- Holds an alternator's live heat sink (battery plus) off the earthed rear housing and supports three phase links. Bare live metal needs 1.5 mm to earth.
- Heights in mm from the housing's back wall; angles anticlockwise from the mounting foot, seen from behind.
- Heat sink: a ring of radius 43 to 47.5, underside at 3, 10 thick, with diode bosses 18.5 across at radius 46; 35°, 155°, 275°. Its 7.2 holes lie at radius 48; 85°, 205°, 325°. Earthed M4 screws pass through them, and insulating bushes reach 4.7 in from behind.
- Links: undersides at 17, to be propped at radius 35; 43°, 163°, 283°. They are soldered in place with an iron.
- Cover: a hood of 13.5 inside radius, centred at radius 56.5, 235°, is open towards the housing. The live plus stud's head lies in it.
- Housing's air windows, one at 235°, span radius 43 to 55.5.
- Earthed bosses stand on the housing's back wall: three 19.5 across and 7 tall at radius 31; 65°, 185°, 305°; and three 9.2 across and 20 tall at radius 36; 95°, 215°, 335°. Sleeved phase leads, 5 across, rise at radius 35; 24°, 144°, 264°.
- Up to about 125 °C, with vibration, dust and splashes. 20,000 a year.

Screws squeeze this part for years beside hot semiconductors, and a soldering iron works just above it. A thermoset, BMC, neither melts nor creeps away under the screws as a thermoplastic might.

The base is a ring 3 mm thick, twice the insulation distance required. It leaves 10 mm of each air window open, except where the tongue covers most of one.

At each screw a 7 mm spigot rises 4.7 mm into the sink's 7.2 mm hole. It centres the sink and sleeves the earthed screw. The bush from the other side leaves a 0.6 mm gap, but there the screw is still over 1.5 mm from live metal.

A round tongue of 13.2 mm radius closes the hood's mouth with 0.3 mm to spare and lies between the stud's head and the housing. Three 5 mm posts, 14 mm tall, prop the links. Everything rises from a flat underside with draft, so the injection mould needs no slides.

The model, in build123d:

```python
"""Sink carrier. Insulates the sink from the housing; its tongue shuts the hood's mouth, and its posts carry the phase links."""

from build123d import *

BACK = 96
DRAFT = 1.5
LEAD_R = 35
COVER_WALL = 2
HOOD_ANGLE, HOOD_AT, HOOD_R = 235, 56.5, 15.5
PHASE_ANGLES = (35, 155, 275)
SINK_Z = 99
SINK_SCREW_R = 48
SINK_SCREW_ANGLES = (85, 205, 325)
BUSH_D = 12
SPIGOT_D = 7
SPIGOT_H = 4.7
CARRIER_IN, CARRIER_OUT, REST_D, REST_STEP = 41.3, 45.5, 5, 8
LINK_Z = 113


def around(r, angles, z=0):
    """Places on a circle, each with its X pointing outward."""
    return [Rot(Z=a) * Pos(r, 0, z) for a in angles]


def outline(points, plane=Plane.XY):
    """A face through (u, v) corners; (u, v, radius) is a rounded one."""
    with BuildSketch(plane) as face:
        with BuildLine():
            Polyline([p[:2] for p in points], close=True)
        make_face()
        for u, v, radius in (p for p in points if len(p) == 3):
            fillet(face.vertices().sort_by_distance((u, v, 0))[0], radius)
    return face.sketch


def mirrored(half):
    """A face that is symmetric about X, from the corners of one half."""
    return outline([(x, -y, *radius) for x, y, *radius in half if y] + half[::-1])


def drafted(sketch, start, end, angle, edge=0):
    """The sketch, true at z = start, drawn to z = end; it narrows by angle (widens, if negative), and its far edge is rounded."""
    way = 1 if end > start else -1
    with BuildPart() as body:
        extrude(Pos(Z=start) * sketch, abs(end - start), dir=(0, 0, way))
        sides = [f for f in body.faces() if abs(f.normal_at().Z) < 0.5]
        draft(sides, Plane((0, 0, start), z_dir=(0, 0, way)), angle)
        if edge:
            fillet(body.faces().sort_by(Axis.Z)[-(way > 0)].edges(), edge)
    return body.part


def peg(d, start, end, angle, edge=0):
    with BuildSketch() as disc:
        Circle(d / 2)
    return drafted(disc.sketch, start, end, angle, edge)


def bar(inner, outer, width, corner):
    """A rounded rectangle along X."""
    return mirrored([(inner, width / 2, corner), (outer, width / 2, corner)])


AT_STUD = Rot(Z=HOOD_ANGLE) * Pos(HOOD_AT, 0)
CARRIER_T = SINK_Z - BACK

rests = around(0, [a + REST_STEP for a in PHASE_ANGLES])
with BuildSketch() as plan:
    Circle(CARRIER_OUT)
    with Locations(around(SINK_SCREW_R, SINK_SCREW_ANGLES)):
        Circle(BUSH_D / 2 + 1)
    with Locations(AT_STUD):
        Circle(HOOD_R - COVER_WALL - 0.3)
with BuildPart() as carrier:
    add(drafted(plan.sketch, 0, CARRIER_T, DRAFT))
    add(peg(2 * CARRIER_IN, 0, CARRIER_T, -DRAFT), mode=Mode.SUBTRACT)
    with Locations(rests):
        add(drafted(bar(LEAD_R - 3, CARRIER_OUT - 1, REST_D + 0.4, 2.5), 0, CARRIER_T, DRAFT))
        add(Pos(LEAD_R, 0) * peg(REST_D, CARRIER_T, LINK_Z - BACK, 1))
    with Locations(around(SINK_SCREW_R, SINK_SCREW_ANGLES)):
        add(peg(SPIGOT_D, CARRIER_T, CARRIER_T + SPIGOT_H, 1))
        add(peg(4.4, 0, CARRIER_T + SPIGOT_H, 0.5), mode=Mode.SUBTRACT)

result = carrier.part
```
